Under a robot's base, a 360 mm round opening in a 25 mm steel plate gives access to screws and cables. It needs a cover from below.

Requirements:
- Close the opening against dust and hands.
- Fix to four M6 threads in the plate's underside, on a 390 mm circle, 90° apart.
- Bear a 2 kg tool left lying on it, with under 1 mm of sag.
- One person removes it overhead, so it must weigh less than 4 kg.
- Nothing is attached to it, and cables above stay clear.
- 200 a year, indoors.

A flat disc does the whole job, so I cut it by laser from 2 mm S235 sheet and paint it. There are no bends or welds.

The diameter is 420 mm. That overlaps the opening by 30 mm all round and leaves 11.7 mm of metal outside each screw hole. The four holes are 6.6 mm, normal clearance for M6, which also absorbs small errors in the threads' positions.

With 20 N in the middle and support on the screw circle, the sag is 0.55 x 20 x 195² ÷ (210,000 x 2³) = 0.25 mm. Support at four points gives somewhat more, still within the limit.

The disc weighs 2.2 kg, so one hand can hold it while the other starts a screw.

The model, in FreeCAD:

```python
"""Hatch."""

import math
import FreeCAD as App
import Part
from FreeCAD import Vector

CLEARANCE = {3: 3.4, 4: 4.5, 5: 5.5, 6: 6.6, 8: 9, 10: 11, 12: 13.5, 16: 17.5, 20: 22, 24: 26}


def polar(radius, angle):
    return radius * math.cos(math.radians(angle)), radius * math.sin(math.radians(angle))


def ring(count, d, z=0, start=0):
    return [Vector(*polar(d / 2, start + 360 * k / count), z) for k in range(count)]


HATCH, HATCH_THICK, HATCH_PCD = 420, 2, 390  # shuts the cable space from below
HATCH_SPOTS = ring(4, HATCH_PCD, 0, 45)

hatch = Part.makeCylinder(HATCH / 2, HATCH_THICK)
hatch = hatch.cut([Part.makeCylinder(CLEARANCE[6] / 2, HATCH_THICK, spot) for spot in HATCH_SPOTS])

result = hatch
Part.show(result)
```
